A ball bearing, 37 mm across outside, lies in a pocket on the underside of a motor's bearing carrier and stands 0.1 mm proud of it. This piece must hold its outer ring in the pocket against up to 200 N of thrust, drawn up by three M2.5 screws that come down through the carrier on a 43.6 mm circle, 120° apart, and end 2.1 mm below its underside. Between the turning parts and the stator there is room from 30 to 50 mm across and 3.5 mm deep; the joint is closed and dry here, and 9,000 are needed a year.

With no nuts in reach, the ring has to be its own nut. It is a flat stamping in 2 mm DC01 with three holes tapped M2.5. The screws end flush with its lower face, so all 2 mm carry thread: 4.4 turns at 0.45 mm pitch, ample for about 70 N of thrust a screw.

The bore is 34.4 mm, so the ring overlaps the bearing's outer ring by 1.3 mm a side and stays clear of everything that turns. The outside is 48.2 mm, which leaves just over 1 mm of steel outside each thread and fits inside the stator.

Because the bearing stands proud, the ring touches it before it reaches the carrier, and the screws' force goes into the bearing. A flat blank with round holes needs one simple tool, which 9,000 a year repay.

The part in FreeCAD (millimetres):

```python
"""Large clamp ring."""

import FreeCAD as App
import Part
from FreeCAD import Vector

CLAMP_RING = 2
CLAMP_ANGLES = (60, 180, 300)
bearing = ("6805", 37, 7, 28.8)
bearing_r = bearing[1] / 2
abutment_r, clamp_bolt_r, clamp_r = bearing_r - 1.3, bearing_r + 3.3, bearing_r + 5.6


def circle_of(r, angles, z=0):
    return [App.Rotation(Vector(0, 0, 1), a).multVec(Vector(r, 0, z)) for a in angles]


def make_washer(bore, outside, thickness):
    washer = Part.makeCylinder(outside / 2, thickness)
    return washer.cut(Part.makeCylinder(bore / 2, thickness + 2, Vector(0, 0, -1)))


ring = make_washer(2 * abutment_r, 2 * clamp_r, CLAMP_RING)
for p in circle_of(clamp_bolt_r, CLAMP_ANGLES, -1):
    ring = ring.cut(Part.makeCylinder(1.25, CLAMP_RING + 2, p))  # M2.5

result = ring
Part.show(result)
```
